The core of a six-pole motor's rotor is a 320 mm stack that carries magnetic flux between surface magnets and a shaft. Design the single sheet it is built from.

- Shaft seat: 50.04 mm diameter, the stack to sit tight. Two keys lie opposite each other, 8 mm wide, tops at radius 28.02 mm.
- Magnets: six round the core, inner radius 39.55 mm, bonded on. Neighbours leave a 2.4 mm gap and need locating in it.
- To cancel cogging against the stator's 36 slots, the magnets must stand in four angular steps along the stack, 2.5° apart and symmetrical about the middle. The keys run straight.
- Peak torque 110 N m over the whole stack; 3,000 rpm; about 100 °C.
- The rotor must stay in balance.
- 640 sheets of 0.5 mm make one stack; 2,000 stacks a year, so 1.28 million sheets.

At 1.28 million a year, a progressive die pays, and one sheet should serve every step of the stagger. It is M400-50A, 0.5 mm thick.

The outside is 79 mm, which leaves 0.05 mm for glue under the magnets. Six ribs, 2 mm wide and 1.5 mm high, stand in the 2.4 mm gaps and place the magnets.

The stagger is in the bore. Two pairs of opposite notches sit 1.25° and 3.75° off the line of a rib. Either pair can go on the keys, and the sheet can be turned over. That gives −3.75, −1.25, +1.25 and +3.75°: four steps of 2.5° from one die. Because the notches come in opposite pairs, the sheet stays in balance.

The notches are 8.15 mm wide and reach radius 28.3 mm, so they slide over the keys while the 50 mm bore grips the seat. Six 7 mm holes lie on a 64.5 mm circle.

The part in CadQuery (millimetres):

```python
"""Rotor lamination."""

import math
import cadquery as cq

SHEET = 0.5
SLOTS = 36
POLES = 6
CORE_D = 79
CORE_BORE = 50
STAGGER_STEPS = 4  # of 160 sheets each
STAGGER = 360 / math.lcm(SLOTS, POLES) / STAGGER_STEPS
POLE_RIB, CORE_HOLE_D, CORE_HOLE_PCD = (2, 1.5), 7, 64.5
NOTCH_W = 8.15
NOTCH_R = 28.3
CORE_KEY_TURNS = (0, 180)  # two keys, opposite each other, keep the rotor in balance
NOTCHES = [turn + rib + (k + 0.5) * STAGGER for turn in CORE_KEY_TURNS for k, rib in enumerate((30, 90))]  # each pair gives a step of the stagger, and another with the sheet turned over

width, height = POLE_RIB
lamination = (
    cq.Workplane("XY")
    .circle(CORE_D / 2)
    .circle(CORE_BORE / 2)
    .extrude(SHEET)
    .polarArray(CORE_D / 2, 180 / POLES, 360, POLES)  # ribs that place the magnets
    .rect(2 * height, width)
    .extrude(SHEET)
)

notch = (
    cq.Workplane("XY")
    .box(NOTCH_W, NOTCH_W, SHEET, centered=(False, True, False))
    .edges("|Z")
    .fillet(0.4)
    .translate((NOTCH_R - NOTCH_W, 0, 0))
)
for angle in NOTCHES:
    lamination = lamination.cut(notch.rotate((0, 0, 0), (0, 0, 1), angle))

holes = (
    cq.Workplane("XY")
    .polarArray(CORE_HOLE_PCD / 2, 0, 360, POLES)
    .circle(CORE_HOLE_D / 2)
    .extrude(SHEET)
)
lamination = lamination.cut(holes)

result = lamination
```
